- Covers the pressure sensor that a small indoor drone uses to hold its height. Light and gusts from the rotors disturb the reading, but slow changes of air pressure must get through.
- Datum: sensor centre, on the top face of the circuit board; y to the tail, mm.
- Sensor: 2.5 in x, 2.0 in y, 0.95 high, with a vent in its lid.
- Board edge, towards the nose: y -2.9 at x 0, rising to y -2.2 at x 2.5.
- A second board starts at y 2.6, 3.0 above the first. A round boss, 3.6 diameter, stands at (-4.7, -1.4).
- The sloping shell is about 4.5 above the board at the centre and 2.5 near its front edge; soft contact is harmless.
- It has to stay put through 1 m drops. 100,000 a year.

Air has to seep through while gusts and light are held back, which calls for open-cell foam. A flat pad die cut from sheet is enough, with its adhesive in a ring that leaves the vent free.

It measures 5 x 4.6 mm, so a ring about 1.25 mm wide is left round the sensor to stick to the board. At 3 mm thick, the 0.95 mm sensor presses into a third of its depth and leaves about 2 mm of foam over the vent. Near the front edge the shell touches the pad and helps to hold it down.

The corners have a 1.8 mm radius. A square corner would overhang the board's curved edge by about 0.1 mm and could start to peel there.

The model, in OpenSCAD:

```openscad
// Foam pad. Open-cell, stuck to the flight board by a ring of adhesive; squeezed by a third on the pressure sensor, it keeps light and rotor wash off it.

$fn = 96;

foam_w = 5;
foam_l = 4.6;
foam_t = 3;
foam_corner = 1.8;

module rounded_rectangle(w, l, r) {
    offset(r = r)
        square([w - 2 * r, l - 2 * r], center = true);
}

linear_extrude(height = foam_t)
    rounded_rectangle(foam_w, foam_l, foam_corner);
```
